One half of a drone's elevator, moved by a bent wire that links both halves.

Datum: the hinge axis, with distances outward from the aircraft's centreline.
- Space for it: 104 to 606 mm outward, 83 mm back to the trailing edge. The tailplane is about 17.7 mm thick at the axis.
- A fixed spar's flat face lies 4.5 mm ahead of the axis.
- Swing: 25° each way.
- Three pin hinges at 174, 364 and 554 mm, with 5 mm shanks reaching 26 mm behind the axis and a knuckle on the axis.
- The 6.35 mm drive wire runs along the axis, turns aft at 132 mm with a 9.5 mm bend, and ends 36 mm behind the axis. It delivers up to 4 N m.
- Rain and oily exhaust.
- 400 a year.

A solid spruce wedge needs no skins, ribs or mould, and at about 0.2 kg it is light enough. It is sawn to one constant section, 499 mm long, which leaves 1.5 mm at each end. Paint seals it.

The wedge falls from 17.6 mm at the hinge to 2.6 mm at the trailing edge. Its nose reaches 3 mm ahead of the axis and is bevelled above and below. At 25° the nearest corner still clears the spar by about 0.7 mm; a square nose would hit it.

Each hinge gets a 10 mm pocket for its knuckle and a 5.1 mm hole for its shank. A 6.5 mm slot, open at the inner end and 14 mm deep, takes the wire and its bend. A 6.5 mm hole takes the wire's glued leg, with over 2 mm of wood above and below at its end. The section is symmetrical, so the piece turns over for the other side.

The model, in build123d:

```python
"""Elevator."""

import math
from bisect import bisect
from collections import namedtuple
from build123d import *

Bore = namedtuple("Bore", "at along d depth thread sink point", defaults=(0, 0, False))  # tapped depth; countersink across; ends in the drill's cone
Surface = namedtuple("Surface", "rows skin camber")  # rows: span, chord, trailing edge, thickness over chord
AFT = (0, -1, 0)
SIDES = (1, -1)
COARSE = {3: 0.5, 4: 0.7, 5: 0.8, 6: 1, 8: 1.25, 10: 1.5}
NOSE_FLAT = 3
END_GAP = 1.5
HINGE_SHANK = 5
HINGE_MOVING = 26
HINGE_POCKET = 10
TAIL_CHORD = 275
TAIL_HALF = 606
TAILPLANE = Surface(((-TAIL_HALF, TAIL_CHORD, 0, 0.1), (TAIL_HALF, TAIL_CHORD, 0, 0.1)), 1.3, 0)
ELEVATOR_ROOT = 104
ELEVATOR_Y = 83
ELEVATOR_HINGES = (70, 260, 450)
WIRE_LEG_X = 132
WIRE_LEG = 36


def cos(degrees):
    return math.cos(math.radians(degrees))


def tan(degrees):
    return math.tan(math.radians(degrees))


def solve(rising, low, high):
    """Where a rising function is nought."""
    for _ in range(32):
        middle = (low + high) / 2
        low, high = (middle, high) if rising(middle) < 0 else (low, middle)
    return middle


def drill(holes):
    """Takes plain, tapped and countersunk holes out of the part that is being built."""
    for hole in holes:
        plane = Plane(Vector(hole.at) - Vector(hole.along), z_dir=hole.along)
        tools = [Solid.make_cylinder((hole.d - COARSE[hole.d] if hole.thread else hole.d) / 2, hole.depth + 1, plane)]
        if hole.thread:
            tools.append(Solid.make_cylinder(hole.d / 2, hole.thread + 1, plane))
        if hole.sink:
            tools.append(Solid.make_cone(hole.sink / 2 + 1, 0, hole.sink / 2 + 1, plane))
        if hole.point:
            tools.append(Solid.make_cone(hole.d / 2, 0.05, (hole.d / 2 - 0.05) / tan(59), plane.offset(hole.depth + 1)))
        for tool in tools:
            add(tool, mode=Mode.SUBTRACT)


def outline(points, radius=0, plane=Plane.XY):
    """A polygon with rounded corners."""
    if sum(a[0] * b[1] - a[1] * b[0] for a, b in zip(points, [*points[1:], points[0]])) < 0:
        points = points[::-1]
    face = Face(Wire.make_polygon([(*p, 0) for p in points]))
    return plane * (face.fillet_2d(radius, face.vertices()) if radius else face)


def window(u0, u1, v0, v1, radius=0, plane=Plane.XY):
    return outline([(u0, v0), (u1, v0), (u1, v1), (u0, v1)], radius, plane)


def across(y):
    """The upright plane at y, seen from behind; a negative extrusion runs forward from it."""
    return Plane.XZ.offset(-y)


def row_at(surface, span):
    k = min(max(bisect([r[0] for r in surface.rows], span) - 1, 0), len(surface.rows) - 2)
    a, b = surface.rows[k:k + 2]
    t = (span - a[0]) / (b[0] - a[0])
    chord = a[1] + t * (b[1] - a[1])
    return span, chord, a[2] + t * (b[2] - a[2]), (a[1] * a[3] + t * (b[1] * b[3] - a[1] * a[3])) / chord


def foil_point(surface, row, side, turn, inset=0):
    """y and z of a NACA four-digit section, turn degrees (0 to 90) back from its nose, with the skin laid round it."""
    _, chord, back, thick = row
    length, depth = chord - 2 * surface.skin, chord * thick - 2 * surface.skin

    def core(turn):
        u = 1 - cos(turn)
        half = 5 * depth * (0.2969 * u ** 0.5 - 0.126 * u - 0.3516 * u ** 2 + 0.2843 * u ** 3 - 0.1036 * u ** 4)
        camber = (0.8 * u - u * u) / 0.16 if u < 0.4 else (0.2 + 0.8 * u - u * u) / 0.36
        return back + surface.skin + length * (1 - u), surface.camber * length * camber + side * math.copysign(1, turn) * half

    (y, z), (y0, z0), (y1, z1) = core(turn), core(turn - 0.01), core(turn + 0.01)
    out = (surface.skin - inset) / math.hypot(y1 - y0, z1 - z0) * side
    return y + (z1 - z0) * out, z - (y1 - y0) * out


def foil_height(surface, side, y, inset=0, span=0):
    row = row_at(surface, span)
    return foil_point(surface, row, side, solve(lambda turn: y - foil_point(surface, row, side, turn, inset)[0], 0, 90), inset)[1]


def flap_section(surface, hinge_y, hinge_z):
    top, bottom = (round(foil_height(surface, side, hinge_y) - hinge_z, 1) for side in SIDES)
    return [(NOSE_FLAT, 2.5), (-0.5, top), (-hinge_y, surface.skin - hinge_z), (-hinge_y, -surface.skin - hinge_z), (-0.5, bottom), (NOSE_FLAT, -2.5)]


def hinge_holes(places):
    return [Bore((x, NOSE_FLAT, 0), AFT, d, depth, point=True) for x in places for d, depth in ((HINGE_POCKET, NOSE_FLAT + 5), (HINGE_SHANK + 0.1, NOSE_FLAT + HINGE_MOVING + 1))]


ELEVATOR_SECTION, ELEVATOR_SPAN = flap_section(TAILPLANE, ELEVATOR_Y, 0), (ELEVATOR_ROOT + END_GAP, TAIL_HALF - END_GAP)
ELEVATOR_HOLES = [*hinge_holes([ELEVATOR_ROOT + x for x in ELEVATOR_HINGES]), Bore((WIRE_LEG_X, NOSE_FLAT, 0), AFT, 6.5, NOSE_FLAT + WIRE_LEG + 1)]
WIRE_SLOT, WIRE_SLOT_DEPTH = 6.5, 11


def wire_slot():
    return window(ELEVATOR_ROOT - 10, WIRE_LEG_X + WIRE_SLOT / 2, -WIRE_SLOT / 2, WIRE_SLOT / 2, 2.5, across(-WIRE_SLOT_DEPTH))


with BuildPart() as elevator:
    extrude(outline(ELEVATOR_SECTION, plane=Plane.YZ.offset(ELEVATOR_SPAN[0])), ELEVATOR_SPAN[1] - ELEVATOR_SPAN[0])
    extrude(wire_slot(), -20, mode=Mode.SUBTRACT)
    drill(ELEVATOR_HOLES)

result = elevator.part
```
